- Behind the suction mouth of a pool floor robot, stop sand from passing under the hull so that the flow can take it.
- The hull's flat underside is 14 mm above the pool floor. The mouth is 140 mm wide, and its rear edge lies 9.5 mm ahead of the fixing line.
- Fixing line: three spigots of 5.4 mm, 60 mm apart, 1.7 mm high, each with a screw. A steel strip of 140 × 9 mm, centred on the line, clamps the part.
- Drain flaps begin 89 mm to each side of the middle.
- It must not drag on a flat floor, and must yield to a 7 mm grate in both directions.
- Chlorinated or salt water, grit and sun.
- One per robot, 30,000 a year.

To yield both ways and spring back, the part has to be rubber. EPDM stands chlorine and sun, and compression moulding gives it a tapered blade that flat sheet can't.

In section it is an L. The flange is 2 mm thick and lies under the strip, squeezed to the spigots' 1.7 mm. Its three holes are 5.7 mm, so the spigots place it freely.

The blade hangs from the front edge, about 2 mm behind the mouth, where the suction is still strong. It reaches 12 mm down and so stays 2 mm off the floor: close enough to turn the flow and the sand forward, without drag on the drive. A 7 mm grate bends it by its lower 5 mm.

It tapers from about 2.2 mm at the root to 1.1 mm at the tip, so it bends toward the tip first. At 170 mm it overlaps the mouth by 15 mm on each side and still clears the drain flaps.

The model, in build123d:

```python
"""Scraper. z = 0 bears on the chassis; the blade hangs behind the inlet, 2 above the floor."""

import math
from build123d import *

FLOOR_Z = 14
INLET_W = 140
STRIP_PITCH = 60
SCRAPER_T = 2
SPIGOT_D = 5.4


def outline(corners):
    """A flat face on XY through corners (x, y) or (x, y, radius)."""
    points, edges, ends = [Vector(*c[:2]) for c in corners], [], []
    for k, (corner, p) in enumerate(zip(corners, points)):
        a, b = (points[k - 1] - p).normalized(), (points[(k + 1) % len(points)] - p).normalized()
        radius, half = corner[2] if len(corner) > 2 else 0, math.radians(a.get_angle(b)) / 2
        reach = radius / math.tan(half)
        ends.append((p + a * reach, p + (a + b).normalized() * (radius / math.sin(half) - radius), p + b * reach))
    for k, (start, middle, end) in enumerate(ends):
        if (start - ends[k - 1][2]).length > 1e-6:
            edges.append(Edge.make_line(ends[k - 1][2], start))
        if (start - end).length > 1e-6:
            edges.append(Edge.make_three_point_arc(start, middle, end))
    face = Face(Wire(edges))
    return face if face.normal_at().Z > 0 else -face


def prism(face, z0, z1, draft=0):
    """The face at z0, drawn to z1 and narrowing by the draft on its way."""
    face = (face if z1 > z0 else -face).moved(Pos(0, 0, z0))
    way = Vector(0, 0, z1 - z0)
    return Solid.extrude_taper(face, way, draft) if draft else Solid.extrude(face, way)


def across(corners, x0, x1, draft=0):
    """A side profile (y, z), drawn from x0 to x1."""
    return Plane.YZ.location * prism(outline(corners), x0, x1, draft)


STRIP_HOLES = (-STRIP_PITCH, 0, STRIP_PITCH)

with BuildPart() as scraper:
    add(across([(6, 0), (-7.5, 0), (-7.1, 2 - FLOOR_Z), (-6, 2 - FLOOR_Z), (-5.2, -SCRAPER_T, 0.6), (6, -SCRAPER_T)], -INLET_W / 2 - 15, INLET_W / 2 + 15))
    with Locations(*((x, 0) for x in STRIP_HOLES)):
        Hole(SPIGOT_D / 2 + 0.15)

result = scraper.part
```
